- Limits how far a hook's crosshead can rock in its hook block, to 15° each way.
- Datum: the crosshead's rocking axis.
- The crosshead's top is a flat 88 mm wide, 33 mm above that axis. Its ends come within half a millimetre of the side straps.
- The stop is welded to a strap's inner face, 49 mm from the block's middle, along its top and side edges only, with a fillet of 5 mm leg at most. No bead may lie under it, where the crosshead's top has 1.2 mm to spare when level and none at 15°.
- A round nut of 39 mm radius stands in the middle, above the crosshead. A bar that turns with it sweeps the space from 71 mm above the axis upward while the crosshead is level. Nut and bar rock with the crosshead.
- Load: the block, some 75 kg, tipping over when the ropes go slack. The stop does not carry the hook's load.
- Two per block, 60 a year.

The crosshead already has a flat top, so the simplest stop is a plate whose underside is a shallow V. Each flank slopes by 15°. When the crosshead has rocked that far, its flat lies along the flank instead of striking a corner.

That fixes the point of the V at 33 / cos 15° = 34.2 mm above the axis, and the flanks rise to 46.2 mm at the sides. The plate is 90 mm wide, just over the crosshead's flat. Its top edge is at 54 mm, well under the turning bar at 71 mm. When the crosshead has rocked by 15°, the bar's underside dips to 71 / cos 15° - 45 × tan 15° = 61.4 mm over the plate's corner, which still leaves 7 mm over the plate and 2 mm over a 5 mm weld bead on its top edge.

It is 8 mm thick. From the strap this brings its face to 41 mm from the middle, 2 mm clear of the nut, while the crosshead's end still overlaps it by 7.5 mm.

The part is laser-cut from S355 and used as cut, since a degree of error in the angle does no harm.

CAD program (FreeCAD, mm):

```python
"""Rocking stop. The origin lies on the crosshead's rocking axis, in the plane of the strap's inner face; x points up, z toward the block's middle."""

import FreeCAD as App
import Part
from FreeCAD import Vector
from math import cos, radians, tan

CROSSHEAD_H = 66
ROCKING, STOP_W, STOP_TOP, STOP_T = 15, 90, 54, 8  # the crosshead's top meets a V on each strap

apex = CROSSHEAD_H / 2 / cos(radians(ROCKING))
flank = apex + STOP_W / 2 * tan(radians(ROCKING))
profile = Part.makePolygon([
    Vector(apex, 0, 0),
    Vector(flank, -STOP_W / 2, 0),
    Vector(STOP_TOP, -STOP_W / 2, 0),
    Vector(STOP_TOP, STOP_W / 2, 0),
    Vector(flank, STOP_W / 2, 0),
    Vector(apex, 0, 0),
])
stop = Part.Face(profile).extrude(Vector(0, 0, STOP_T))

result = stop
Part.show(result)
```
